The connector box on a welding robot's base has a removable panel, and this part keeps grinding dust out of the joint. The box's rim is the edge of 2 mm sheet, 252 by 192 mm outside; four pillars hold the panel's inner face 2 mm away from it, and the panel's lip clears the box by 1 mm all round. Measured from the rim's centre, the pillars, 9.2 mm over their corners, stand at ±111 mm across and at 73 and −77 mm in height; the panel comes off for service, and 200 sets are made a year.

The pillars set the gap at 2 mm, so the squeeze depends only on the thickness I choose. Foam 3 mm thick is pressed by a third, enough to follow an uneven sheet edge without bowing the panel.

The outside matches the box, 252 × 192 mm, which leaves the 1 mm to the panel's lip. The rim bears on only the outer 2 mm of the strip. I make it 8 mm wide all the same, to give the adhesive a proper hold on the panel when the box is opened. Wider is hardly possible: at 8 mm the inner edge passes the pillars by 2.4 mm.

It is one closed frame, so there is no butt joint to leak. Laser cutting from self-adhesive sheet needs no die at 200 a year.

The model, in OpenSCAD:

```openscad
// Panel gasket. Drawn at its free thickness; the box's rim squeezes it by a third.

$fn = 96;

BOX_WIDTH = 252;
BOX_HEIGHT = 192;
GASKET = [8, 3];  // width, thickness
RIM_RADIUS = 2;
WINDOW_RADIUS = 0.5;
eps = 0.01;

// A centred rectangle with rounded corners.
module outline(a, b, radius) {
    offset(r = radius)
        square([a - 2 * radius, b - 2 * radius], center = true);
}

difference() {
    linear_extrude(height = GASKET[1])
        outline(BOX_WIDTH, BOX_HEIGHT, RIM_RADIUS);

    translate([0, 0, -eps])
        linear_extrude(height = GASKET[1] + 2 * eps)
            outline(BOX_WIDTH - 2 * GASKET[0], BOX_HEIGHT - 2 * GASKET[0], WINDOW_RADIUS);
}
```
